- Foot of a welding robot arm: carries the turning joint, lets cables in, stops the turn. 3000 yearly, dusty.
- Datum: mounting face z 0 on the turning axis, x forward.
- Pedestal: four M16 on a 335 mm square; 12 mm dowels at (130, −167.5) and (−130, 167.5).
- Reducer above: face z 139, pilot 160, nine M12 on a 128 circle at 60, 180, 300° and 22° either side, driven from below.
- Cable chain, 44 thick, rolls round the axis at radius 140; lower run centred at z 43, bracket foot 27 below, on two M5 at (−117.5, −55.4) and (−137.1, −69.2).
- Connector plate 270 × 134 at x −290, centred z 78; needs 240 × 104 open.
- Stop dog, 24 wide, pivots at (−273, 0), z 147. At ±31° it meets rubber rings 49 out, 48 square, 14 high, opening 30.4 × 38.4.
- Turret skirt: z 164; the striker under it, at radius 188 to 222, hangs to z 149.
- Homing pin: 4 mm, from above at (−238, 0).
- Reducer's grease: M8 inlet at (−102, 42), z 124, led to the reducer's face at (−45, 42). Earth: M5 at (−102, −42), z 124.
- Loads: 3060 N m tilting, 2250 turning, 240 kN stop blow (estimate).

The stop blow picks the material. Each ring sits on a cast lug of 32 × 40 mm, so 240 kN gives 190 MPa of shear. That is the mean; in the lug's middle it is half as much again, 280 MPa. The blow pushes 7 mm above the lug's root, across the 32 mm, which adds 246 MPa of bending at the edge, where the shear is nil. In between, the two together pull with up to about 300 MPa. Grey iron, good for about 250, would snap there; ductile iron bends first.

At 3000 a year the shape is sand cast, foot down, with one core for the cable trough and one under the central tower. The trough runs from radius 112 to 170 over a 16 mm floor; with its draft it clears the chain's lower run by about 7 mm on each side. The outer wall leans in to radius 166.7 at the rim, which leaves 4.7 mm where the chain rolls up past it. The tower is hollow from below, so the M12 screws can be driven up through a 22 mm web into the reducer.

The connector box opens into the trough. It narrows toward the drum to leave room for a spanner at the rear M16 bolts. The drum ends at z 160, 4 mm under the skirt. Milling from three sides finishes the mounting face, the reducer's pilot and the connector face. A 6 mm hole drains the trough.

CAD program (CadQuery, mm):

```python
"""Base."""

import math
import cadquery as cq

PITCH = {5: 0.8, 8: 1.25, 10: 1.5}
CLEAR = {12: 13.5, 16: 18}
DRAFT = math.tan(math.radians(1.5))
LEAD = 0.5  # lead-in chamfer of seats and shaft ends
GROOVE_W = 3.175
GROOVE_DEPTH = 1.55
ZERO_PIN = 4  # each axis has two reamed holes, one on each of its links, that take one plain pin of this size at the axis's zero, for homing
CARRIER, CARRIER_FACE, OUT_PCD, OUT_SCREW, WEB = 160, 56, 128, 12, 22
CRANK_ANGLES = (0, 120, 240)
CARRIER_ANGLES = [crank + a for crank in CRANK_ANGLES for a in (38, 60, 82)]
TURN_SEAT = 195
STOP_SIZE = (32, 40)
STOP_T = 14
STOP_HALF = 24
STOP_ROOT = 14
DOG_X = -273
DOG_HALF = 12
DOG_T = 12.7
DOG_SWING = 31
DOG_REST = 49
DOG_SHOULDER, DOG_PLAY = 16, 1  # length of the pivot's shoulder; end play, which leaves the thickest plate free
BASE_SIDE, BASE_FOOT, BASE_BOLT_SEAT, BASE_SPAN, BASE_R, BASE_H = 375, 22, 19, 335, 185, 160
TROUGH, DRAIN_D = (112, 170, 16), 6  # inner and outer radius, floor
BOX_END, BOX_HALF, BOX_H = -290, 138, 146  # connector box
BOX_R = 12
PANEL_Z = 78
PANEL_WINDOW = (240, 104)
GREASE_WAY, GREASE_WAY_X = (42, 124), (-102, -45)  # y and z, and the ends, of the turn reducer's grease inlet
BASE_EARTH = (-42, 124)
BASE_DOWEL = 12
BASE_DOWEL_X = 130
TURN_ZERO = (-238, 0)
CHAIN_R = 140
CHAIN_ANGLE = 215


def polar(r, angle, centre=(0, 0)):
    return (centre[0] + r * math.cos(math.radians(angle)), centre[1] + r * math.sin(math.radians(angle)))


def corners(w, h):
    return [(a * w / 2, b * h / 2) for a, b in ((-1, -1), (1, -1), (1, 1), (-1, 1))]


def contour(level, centres, r):
    """A counter-clockwise chain of arcs about the centres, joined by tangents."""
    normals = [math.degrees(math.atan2(v1 - v0, u1 - u0)) - 90
               for (u0, v0), (u1, v1) in zip(centres, centres[1:] + centres[:1])]
    wire = cq.Workplane("XY", origin=(0, 0, level))
    for k, centre in enumerate(centres):
        turn = (normals[k] - normals[k - 1]) % 360
        start, middle, end = (polar(r, normals[k - 1] + f * turn, centre) for f in (0, 0.5, 1))
        wire = wire.lineTo(*start) if k else wire.moveTo(*start)
        wire = wire.threePointArc(middle, end)
    return wire.close()


def drafted(centres, r, parting, end):
    """The outline at the parting, drawn in by the draft toward the end."""
    wires = [contour(parting, centres, r).val(), contour(end, centres, r - DRAFT * (end - parting)).val()]
    return cq.Workplane(obj=cq.Solid.makeLoft(wires, True))


def drafted_panel(w, h, r, parting, end):
    return drafted(corners(w - 2 * r, h - 2 * r), r, parting, end)


def revolved(profile):
    """A body of revolution from points (radius, level)."""
    return cq.Workplane("XZ").polyline(profile).close().revolve(360, (0, 0, 0), (0, 1, 0))


def drilled(places, d, depth, tap=0, thread=0):
    """Holes with a drill point, down from the points of a workplane."""
    r = d / 2
    mouth = [(tap / 2, 0.5), (tap / 2, -thread), (r, -thread)] if tap else [(r, 0.5)]
    hole = revolved([(0, 0.5), *mouth, (r, -depth), (0, -depth - r * math.tan(math.radians(20)))]).val()
    return places.eachpoint(lambda place: hole.moved(place), True)


def tapped(places, m, thread, depth=0):
    return drilled(places, round(m - PITCH[m] + 0.01, 1), depth or thread + 2 * PITCH[m], m, thread)


def box_plan(end, half):
    """The connector box narrows toward the drum, and so leaves room for a spanner at the rear bolts."""
    side = [(end + BOX_R, BOX_R - half), (-250, BOX_R - half), (-132, 46 - half)]
    return side + [(x, -y) for x, y in side[::-1]]


BASE_BOLTS = corners(BASE_SPAN, BASE_SPAN)
BASE_DOWELS = [(side * BASE_DOWEL_X, -side * BASE_SPAN / 2) for side in (1, -1)]
PANEL_SCREWS = [(u, v) for u in (-126, -42, 42, 126) for v in (-59, 59)]
CARRIER_SEAT = TURN_SEAT - CARRIER_FACE
TOWER_TOP = CARRIER_SEAT + 4
DOG_Z, DOG_SUNK = BOX_H + 1, DOG_SHOULDER - DOG_T - DOG_PLAY
CHAIN_SCREWS = [(-12, -22), (12, -22)]

# Foot, drum and connector box
foot = drafted_panel(BASE_SIDE, BASE_SIDE, 14, -3, BASE_FOOT).faces(">Z").edges().fillet(2)
drum = revolved([(0, 0), (BASE_R, 0), (BASE_R - 3, BASE_H), (0, BASE_H)]).edges(">Z").fillet(3)
box = drafted(box_plan(BOX_END - 6, BOX_HALF + 4), BOX_R, -3, BOX_H).faces(">Z").edges().fillet(4)
dog_boss = cq.Solid.makeCone(DOG_HALF + 1, DOG_HALF + 1 - 5 * DRAFT, 5, cq.Vector(DOG_X, 0, BOX_H - 1))
base = foot.union(drum).union(box).union(dog_boss)

# The stop lugs, each on a seat for its ring
pad = drafted_panel(2 * STOP_HALF, 2 * STOP_HALF, 8, -STOP_ROOT, 0)
lug = drafted_panel(*STOP_SIZE, 5, 0, STOP_T).faces(">Z").edges().fillet(1)
for side in (1, -1):
    place = (cq.Location((DOG_X, 0, BOX_H), (0, 0, 1), side * DOG_SWING)
             * cq.Location((DOG_REST, side * (DOG_HALF + STOP_HALF), 0), (0, 0, 1), 90))
    base = base.union(pad.val().moved(place)).union(lug.val().moved(place))

# The cable trough with the connector box, and the hollow under the tower
inner, outer, floor = TROUGH
trough = (
    revolved([(0, TOWER_TOP + 3), (inner - 8, TOWER_TOP + 3), (inner, floor), (outer, floor),
              (outer - 4, BASE_H + 30), (0, BASE_H + 30)])
    .edges("<Z").fillet(8)
)
box_room = (
    cq.Workplane("YZ", origin=(BOX_END - 30, 0, PANEL_Z))
    .rect(*PANEL_WINDOW)
    .extrude(-135 - (BOX_END - 30))
    .edges("|X").fillet(10)
    .intersect(contour(0, box_plan(BOX_END - 50, PANEL_WINDOW[0] / 2 + 2), BOX_R).extrude(BOX_H))
)
trough = trough.union(box_room)
for y, z in (GREASE_WAY, BASE_EARTH):
    length = -80 - GREASE_WAY_X[0]
    boss = cq.Solid.makeCone(11, 11 - length * DRAFT, length, cq.Vector(-80, y, z), cq.Vector(-1, 0, 0))
    trough = trough.cut(cq.Workplane(obj=boss).faces("<X").edges().fillet(2))

roof = CARRIER_SEAT - WEB - 3
hollow = revolved([(0, -30), (94, -30), (96, -3), (88, roof), (0, roof)]).edges(">Z").fillet(6)
base = base.cut(trough).cut(hollow)

# Mounting face and connector face
base = base.cut(cq.Workplane("XY").rect(700, 500).extrude(-4))
base = base.cut(cq.Workplane("YZ", origin=(BOX_END, 0, 0)).rect(400, 400).extrude(-7))

# Tower top, carrier pilot and carrier O-ring
ring = CARRIER - 9
groove_in, groove_out = (ring - GROOVE_W) / 2, (ring + GROOVE_W) / 2
base = base.cut(revolved([
    (0, CARRIER_SEAT),
    (groove_in, CARRIER_SEAT), (groove_in, CARRIER_SEAT - GROOVE_DEPTH),
    (groove_out, CARRIER_SEAT - GROOVE_DEPTH), (groove_out, CARRIER_SEAT),
    (CARRIER / 2, CARRIER_SEAT), (CARRIER / 2, TOWER_TOP - LEAD), (CARRIER / 2 + LEAD, TOWER_TOP),
    (inner + 5, TOWER_TOP), (inner + 5, TOWER_TOP + 4), (0, TOWER_TOP + 4),
]))

# Screw seat and carrier screws
base = base.cut(cq.Workplane("XY", origin=(0, 0, CARRIER_SEAT - WEB)).circle(OUT_PCD / 2 + 12).extrude(-4))
base = (
    base.copyWorkplane(cq.Workplane("XY", origin=(0, 0, CARRIER_SEAT)))
    .pushPoints([polar(OUT_PCD / 2, a) for a in CARRIER_ANGLES])
    .hole(CLEAR[OUT_SCREW])
)

# Base bolts and dowels
base = (
    base.copyWorkplane(cq.Workplane("XY", origin=(0, 0, BASE_BOLT_SEAT + 4)))
    .pushPoints(BASE_BOLTS)
    .cboreHole(CLEAR[16], 34, 4)
)
base = base.cut(drilled(cq.Workplane("YX").pushPoints([(y, x) for x, y in BASE_DOWELS]), BASE_DOWEL, 15.5))

# Seat for the dog, with the shoulder and thread of its pivot
base = base.cut(cq.Workplane("XY", origin=(DOG_X, 0, DOG_Z)).circle(DOG_HALF + 3).extrude(4))
base = (
    base.copyWorkplane(cq.Workplane("XY", origin=(DOG_X, 0, DOG_Z)))
    .pushPoints([(0, 0)])
    .cboreHole(10, 12, DOG_SUNK, DOG_SUNK + 15 + 2 * PITCH[10])
)

# Zero hole of axis 1
base = base.cut(drilled(cq.Workplane("XY", origin=(0, 0, BOX_H)).pushPoints([TURN_ZERO]), ZERO_PIN, 8))

# Grease way and grease inlet, earth
base = base.cut(drilled(
    cq.Workplane("XY", origin=(0, 0, CARRIER_SEAT)).pushPoints([(GREASE_WAY_X[1], GREASE_WAY[0])]),
    9, CARRIER_SEAT - GREASE_WAY[1] + 1))
boss_face = cq.Workplane("ZY", origin=(GREASE_WAY_X[0], 0, 0))
base = base.cut(tapped(boss_face.pushPoints([GREASE_WAY[::-1]]), 8, 11, GREASE_WAY_X[1] - GREASE_WAY_X[0]))
base = base.cut(tapped(boss_face.pushPoints([BASE_EARTH[::-1]]), 5, 8.5))

# Chain bracket
bracket = [polar(1, CHAIN_ANGLE), polar(1, CHAIN_ANGLE + 90)]
chain_points = [tuple((CHAIN_R + u) * bracket[0][i] + v * bracket[1][i] for i in (0, 1)) for u, v in CHAIN_SCREWS]
base = base.cut(tapped(cq.Workplane("XY", origin=(0, 0, floor)).pushPoints(chain_points), 5, 10))

# Drain
base = base.cut(drilled(cq.Workplane("XZ", origin=(0, -BASE_SIDE / 2, 0)).pushPoints([(0, floor + 1)]), DRAIN_D, 30))

# Connector plate
base = base.cut(tapped(
    cq.Workplane("ZY", origin=(BOX_END, 0, 0)).pushPoints([(PANEL_Z + v, u) for u, v in PANEL_SCREWS]), 5, 11))

result = base
```
